A gloved finger works a carburetor's choke through this lever. It drives a brass pivot by a square, 5.0 mm across flats and 1.5 mm tall, standing on an 8 mm shoulder. Take the shoulder as datum. A wave washer, 11 mm across, presses down on the lever round the pivot with about 110 N, and the housing's underside is 3 mm above the datum. The housing has a round rim of 26 mm radius, its centre 14.4 mm from the pivot. The lever swings from 23° on one side of the outward line to 43° on the other. The finger needs 13 mm of room outside the rim, and its push is up to 25 N sideways. Nothing may rise above 7.6 mm, where the rim begins. Expect rain and dust; 100,000 a year.

The lever has to pass under the housing and then offer the finger something to push. A flat arm of 1.5 mm steel matches the pivot's square and clears the housing. Its end turns up to 5.9 mm above the shoulder, below the rim.

That end is 32 mm from the pivot. At the 43° end of the swing it still leaves about 15 mm of room outside the rim. It is 9 mm wide, with top corners rounded to 1.8 mm for the glove.

A 5.05 mm square hole fits the pivot. The hub is 10.4 mm wide, so at least 1.6 mm of metal remains beyond the hole's corners. In the 9 mm arm, 25 N at 30 mm gives at most 750 / 20 = 38 MPa sideways.

DC01 sheet bends easily at an inside radius of one thickness. A progressive die pierces, cuts and bends it, and zinc plating follows.

The model, in OpenSCAD:

```openscad
// Choke lever.

$fn = 96;

SQUARE = 5;
CHOKE_LEVER_Z = 26.6;
CHOKE_LEVER_T = 1.5;
CHOKE_LEVER_L = 32;
THUMB_W = 9;
THUMB_TOP = 32.5;

THUMB_ROOT = CHOKE_LEVER_L - 2 * CHOKE_LEVER_T;
THUMB_R = 1.8;

// One side of the arm: x, y, corner radius
ARM_SIDE = [
    [-5.2, -5.2, 5.1],
    [8, -5.2, 5],
    [18, -THUMB_W / 2, 5],
    [THUMB_ROOT, -THUMB_W / 2, 0]
];
CHOKE_ARM = concat(
    ARM_SIDE,
    [for (i = [len(ARM_SIDE) - 1 : -1 : 0]) [ARM_SIDE[i].x, -ARM_SIDE[i].y, ARM_SIDE[i].z]]
);

t = CHOKE_LEVER_T;
top = THUMB_TOP - CHOKE_LEVER_Z;
eps = 0.01;

function xy(p) = [p.x, p.y];
function unit(v) = v / norm(v);

// Points of the arc of radius r that rounds corner p between a and b
function corner(a, p, b, r) =
    r == 0 ? [p] :
    let (
        u = unit(a - p),
        v = unit(b - p),
        half = acos(u * v) / 2,
        c = p + unit(u + v) * r / sin(half),
        s = p + u * r / tan(half) - c,
        start = atan2(s.y, s.x),
        sweep = (cross(u, v) < 0 ? 1 : -1) * (180 - 2 * half),
        n = ceil(abs(sweep) * $fn / 360)
    )
    [for (i = [0 : n]) c + r * [cos(start + sweep * i / n), sin(start + sweep * i / n)]];

function rounded(pts) =
    let (n = len(pts))
    [for (i = [0 : n - 1])
        each corner(xy(pts[(i + n - 1) % n]), xy(pts[i]), xy(pts[(i + 1) % n]), pts[i].z)];

module arm() {
    difference() {
        linear_extrude(t)
            polygon(rounded(CHOKE_ARM));
        translate([0, 0, -eps])
            linear_extrude(t + 2 * eps)
                square(SQUARE + 0.05, center = true);
    }
}

// Side view of the thumb piece, bent up from the arm
module thumb_profile() {
    step = 360 / $fn;
    bend = [THUMB_ROOT, 2 * t];
    polygon(concat(
        [[THUMB_ROOT - 1, 0]],
        [for (a = [-90 : step : 0]) bend + 2 * t * [cos(a), sin(a)]],
        [[CHOKE_LEVER_L, top], [CHOKE_LEVER_L - t, top]],
        [for (a = [0 : -step : -90]) bend + t * [cos(a), sin(a)]],
        [[THUMB_ROOT - 1, t]]
    ));
}

// End view of the thumb piece, with rounded top corners
module thumb_outline() {
    hull() {
        translate([-THUMB_W / 2, -1])
            square([THUMB_W, 1 + t]);
        for (side = [-1, 1])
            translate([side * (THUMB_W / 2 - THUMB_R), top - THUMB_R])
                circle(r = THUMB_R);
    }
}

module thumb() {
    intersection() {
        rotate([90, 0, 0])
            linear_extrude(THUMB_W + 2, center = true)
                thumb_profile();
        translate([THUMB_ROOT - 2, 0, 0])
            rotate([90, 0, 90])
                linear_extrude(2 * t + 3)
                    thumb_outline();
    }
}

union() {
    arm();
    thumb();
}
```
